- Floor and rear wall of a cart's battery housing; carries a 4 kg pack over bumps. 500 a year.
- Datum: x right from the cart's centreline, y forward from the cover's rear face, z up from the frame's bearing level.
- Frame: 380 mm wide, front edge at y = 90.5; M4 threads at (±180, 12) and (±150, 80.5).
- Pack guide: M4 screws from above at x = -130, 0 and 110, y = 52.5.
- Contact block: centred at (150, 40.5), M4 screws 23 mm before and behind. A plug needing 17 x 25 mm passes below it.
- Cable duct: 21.5 x 7.6 mm, upright at (-34, 10).
- Cover: its rear skirt begins at z = 46, with M3 threads at x = -140, -20, 80 and 178, z = 55.
- Behind, a foam strip seals up to z = 15.5.
- Left of x = -157 the pack's head must be within reach.

A flat floor and one upright wall are enough, so this is a single sheet of 1.5 mm DC01 with one bend, powder coated.

The wall rises 59 mm. It overlaps the cover's skirt by 13 mm, which gives room for the row of 3.4 mm holes at z = 55. It also stiffens the floor between the frame's sides: at three times the pack's weight the floor carries about 5 N m over 340 mm, and the wall alone sees about 6 MPa. Left of x = -157 it drops to a 16 mm lip, enough to back the foam while a hand reaches the pack.

Guide and contact block are screwed from above, where nobody can hold a nut below. So their five holes are 5.4 mm, for self-clinching M4 nuts. The frame's screws get 4.5 mm. The duct's slot leaves 0.2 mm all round, and the plug has its 17 x 25 mm opening.

CAD program (CadQuery, mm):

```python
"""Battery base."""

import cadquery as cq

SHEET = 1.5  # housings and floor
CLEAR = {3: 3.4, 4: 4.5, 6: 6.6}
CLINCH_HOLE = {3: 4.2, 4: 5.4}  # self-clinching nuts and standoffs
RIVET_NUTS = {4: (6, 9, 1, 9.5, 4.5, 4.7), 6: (9, 13, 1.5, 14, 6.5, 7.2)}  # hole, flat head, its height, depth, thread, neck
FRAME_W = 380
FRAME_FRONT = 458.5
FRAME_Z = 199
TUBE_W, TUBE_H = 20, 40
FRAME_TOP = FRAME_Z + TUBE_H
RAIL_X = (FRAME_W - TUBE_W) / 2
RAIL_TO = FRAME_FRONT - TUBE_W / 2
DECK_Z = FRAME_TOP + RIVET_NUTS[4][2]  # the base rests on the heads of the frame's rivet nuts, 1 mm above its tubes
LIP_H = 16
HOOD_LEFT = -157
HOOD_RIGHT = FRAME_W / 2
HOOD_REAR = 368
BASE_WALL_Z = 299
HOOD_SCREW_Z = 295
HOOD_SCREW_X = (-140, -20, 80, 178)
BASE_SCREW_Y, BASE_SCREW_X = 380, 150
BASE_SCREWS = [(-RAIL_X, BASE_SCREW_Y), (RAIL_X, BASE_SCREW_Y), (-BASE_SCREW_X, RAIL_TO), (BASE_SCREW_X, RAIL_TO)]
TRUNK_X, TRUNK_Y = -34, 378  # a cable climbs here, in a duct that its plug passes
DUCT_BORE = (19.5, 5.6)
DUCT_R = 0.8
DUCT_WALL = 1
DUCT_PLAY = 0.2
BATTERY_Y = 420.5
SHELL_L = 275
FOOT_L = 20
GUIDE_SCREW_X = (-130, 0, 110)
CONTACT_X = HOOD_LEFT + SHELL_L + FOOT_L + 12
CONTACT_W = 32
CONTACT_Y, CONTACT_HOLE = BATTERY_Y - 12, (17, 25, 3)  # an XT90 plug passes
CONTACT_SCREWS = [(CONTACT_X, CONTACT_Y + s * (CONTACT_W / 2 + 7)) for s in (-1, 1)]


def housed(y, z):
    return (y - HOOD_REAR, z - DECK_Z)


def floor_holes(d, places):
    """Round holes through the floor, centred on the places."""
    points = [(x, y - HOOD_REAR) for x, y in places]
    return cq.Workplane("XY").pushPoints(points).circle(d / 2).extrude(SHEET)


def floor_slot(x, y, width, height, r):
    """A rounded rectangular opening through the floor."""
    return (
        cq.Workplane("XY")
        .center(x, y - HOOD_REAR)
        .rect(width, height)
        .extrude(SHEET)
        .edges("|Z")
        .fillet(r)
    )


wall_top = BASE_WALL_Z - DECK_Z
front = housed(FRAME_FRONT - 0.5, DECK_Z)[0]

# bent sheet, inside radius SHEET
base = (
    cq.Workplane("YZ", origin=(-FRAME_W / 2, 0, 0))
    .moveTo(-SHEET, wall_top)
    .lineTo(-SHEET, 2 * SHEET)
    .tangentArcPoint((SHEET, 0), relative=False)
    .lineTo(front, 0)
    .lineTo(front, SHEET)
    .lineTo(SHEET, SHEET)
    .tangentArcPoint((0, 2 * SHEET), relative=False)
    .lineTo(0, wall_top)
    .close()
    .extrude(HOOD_RIGHT + FRAME_W / 2)
)

# only a lip beside the battery's head
base = base.cut(
    cq.Workplane("XY")
    .box(HOOD_LEFT + FRAME_W / 2, SHEET, wall_top - LIP_H, centered=False)
    .translate((-FRAME_W / 2, -SHEET, LIP_H))
)

base = base.cut(floor_holes(CLEAR[4], BASE_SCREWS))
base = base.cut(floor_holes(CLINCH_HOLE[4], [(x, BATTERY_Y) for x in GUIDE_SCREW_X] + CONTACT_SCREWS))

grow = DUCT_WALL + DUCT_PLAY
base = base.cut(floor_slot(TRUNK_X, TRUNK_Y, DUCT_BORE[0] + 2 * grow, DUCT_BORE[1] + 2 * grow, DUCT_R + grow))
base = base.cut(floor_slot(CONTACT_X, CONTACT_Y, *CONTACT_HOLE))

base = base.cut(
    cq.Workplane("XZ")
    .pushPoints([(x, HOOD_SCREW_Z - DECK_Z) for x in HOOD_SCREW_X])
    .circle(CLEAR[3] / 2)
    .extrude(SHEET)
)

result = base
```
